Two motor leads, each 0.8 mm thick, run along the hollow underside of a folding drone arm. This piece hides them and keeps them away from the propeller. Distances are along the arm from its hinge pin.
- Channel width: 6.6 mm at 31.3, 5.8 at 25.3, then narrowing to 3.0 at 17.3 and staying so toward the pin. These widths are taken level with the pin; each side leans in by 0.6° toward the skin, so at the arm's underside the channel is 0.14 to 0.2 mm narrower.
- The arm's underside follows an ellipse of 53 × 87 mm, and the skin above the channel one of 57.6 × 93.6 mm. Both are centred at 28.8, and 17 mm inward of the pin. The skin is also round across the arm, with a radius of 28.8 mm at its widest.
- A round peg, 1.5 mm in diameter, stands in the channel at 28.3.
- The leads must leave freely at both ends, and nothing may stand out below the arm.
- The arm springs open and stops hard; the piece must stay on without glue or screws.
- 400,000 a year.

There are about 2.3 mm between the arm's underside and its skin, and the leads need 0.8. A cover 1.1 mm thick leaves 1.2 mm for them in the middle and just over 1.0 at the channel's sides, where the skin curves down, and its outer face follows the arm's own curve, so it sits flush.

It is moulded in ABS and covers the channel from 31.3 mm to 9.3 mm from the pin. The sides have 0.1 mm of play along the tapering part, so only two places have to fit tightly. One is a square hole, 1.4 mm across its flats, in a 3.6 mm boss: the round peg crushes the flats a little and holds. The boss reaches up to the skin, which sets the cover's depth. The other is the narrow end, whose last 4 mm are 0.07 mm wider than the groove and wedge in it. With a grip at each end the cover can't swing round the peg when the arm hits its stop.

The model, in CadQuery:

```python
"""Wire cover, drawn in place on the folded arm: z runs along the arm toward the hinge pin, x outward to the skin.
The pin is at x = 17, z = 84.3."""

import math
import cadquery as cq

EGG_R, EGG_HALF_H = 30, 48
WAIST_Z = 55.5
WALL = 1.2
DRAFT = 0.6
GRIP = 0.1  # press fits in plastic bear on ribs or flats, which crush by this much
HINGE_X = 17
ARM_UNDER_R, ARM_UNDER_HALF_H = 26.5, 43.5
GROOVE_ROWS = [(5.2, 47), (3.3, 53), (2.9, 59), (1.5, 67)]  # (half width, height): toward the hinge the side walls thicken to a groove for the leads
HOOK_END_X = 9.3
COVER_T, COVER_GRIP_Z, COVER_END_Z = 1.1, 71, 75  # its narrow end is pressed into the groove
PEG_D, PEG_Z, PEG_BOSS_D = 1.5, 56, 3.6
FAR = 40
LEAN = math.tan(math.radians(DRAFT))


def egg(inset=0.0):
    """The drone's egg-shaped body, less inset all round; the folded arm's skin is part of it."""
    r, half_h = EGG_R - inset, EGG_HALF_H - inset
    return (
        cq.Workplane("XZ")
        .moveTo(0, WAIST_Z + half_h)
        .ellipseArc(r, half_h, 90, 270)
        .close()
        .revolve(360, (0, 0), (0, 1))
    )


def crush_hole(d):
    """A square hole whose flats grip a round pin of the diameter d."""
    return cq.Sketch().rect(d - GRIP, d - GRIP).vertices().fillet(d / 5)


def arm_under_x(z):
    return ARM_UNDER_R * math.sqrt(1 - ((z - WAIST_Z) / ARM_UNDER_HALF_H) ** 2)


def under_arm(grow=0.0):
    """All that lies inside the lower edge of the arm's side walls."""
    return (
        cq.Workplane("XZ", origin=(0, 0, WAIST_Z))
        .ellipse(ARM_UNDER_R + grow, ARM_UNDER_HALF_H + grow)
        .extrude(FAR / 2, both=True)
    )


def drafted_along_x(side):
    """An outline of (half width, height) rows, drawn out along x with the arm's draft; the rows hold at the hinge."""
    outlines = []
    for x in (HOOK_END_X + 3, EGG_R + 1):
        less = LEAN * (x - HINGE_X)
        rows = [(w - less, z + less * ((k == 0) - (k == len(side) - 1))) for k, (w, z) in enumerate(side)]
        points = [*rows, *((-w, z) for w, z in reversed(rows))]
        outlines.append(cq.Wire.makePolygon([cq.Vector(x, y, z) for y, z in points], close=True))
    return cq.Workplane(obj=cq.Solid.makeLoft(outlines, True))


def make_wire_cover():
    play, groove = 0.1, GROOVE_ROWS[-1][0]
    side = [
        *((w - play, z) for w, z in GROOVE_ROWS[1:]),
        (groove - play, COVER_GRIP_Z - 1),
        (groove + GRIP / 3, COVER_GRIP_Z),
        (groove + GRIP / 3, COVER_END_Z),
    ]
    boss = (
        cq.Workplane("YZ", origin=(arm_under_x(PEG_Z) - 1, 0, PEG_Z))
        .circle(PEG_BOSS_D / 2)
        .extrude(5)
    )
    peg_hole = (
        cq.Workplane("YZ", origin=(0, 0, PEG_Z))
        .placeSketch(crush_hole(PEG_D))
        .extrude(FAR)
    )
    return (
        drafted_along_x(side)
        .intersect(under_arm(COVER_T))
        .union(boss)
        .intersect(egg(WALL + 0.02))
        .cut(under_arm())
        .cut(peg_hole)
    )


result = make_wire_cover()
```
